- Spacer that holds a floor-level plate 67 mm below a robot's chassis. Two of the twelve stand on a deck instead and carry a cover.
- Each end meets a flat plate, 3 to 6.4 mm thick, with a 5.5 mm hole for an M5 screw on the post's axis. The screws reach up to 11 mm into the post.
- Four of them carry the bumper's bar. When the robot drives against a wall it pushes with about 170 N at their lower ends, sideways to the axis.
- At the tightest place a circle of 14 mm is free around the axis.
- Indoors, with wet floors now and then.
- 3,600 a year.

The length is given, so the choices are diameter and thread. Round 6061 bar of 12.7 mm is a stock size that fits the free 14 mm, and needs only sawing and tapping.

Each bumper post takes 170/4 = 42 N at 67 mm, or 2.8 N m. Across the tapped end, with its 5 mm bore, that is about 14 MPa, so aluminium is ample. The full width of the end face matters more, because it keeps the post square to the plate under the screw.

Both ends are tapped M5, 14 mm deep, which leaves 3 mm beyond the longest screw. The ends are alike, so the post cannot be fitted the wrong way round.

The part in FreeCAD (millimetres):

```python
"""Skirt post."""

import FreeCAD as App
import Part
from FreeCAD import Vector

POST_THREAD = 14
POST_D = 12.7
SKIRT_POST_L = 67

length = SKIRT_POST_L

bar = Part.makeCylinder(POST_D / 2, length)
for z in (0, length - POST_THREAD):
    bar = bar.cut(Part.makeCylinder(5 / 2, POST_THREAD, Vector(0, 0, z)))

result = bar
Part.show(result)
```
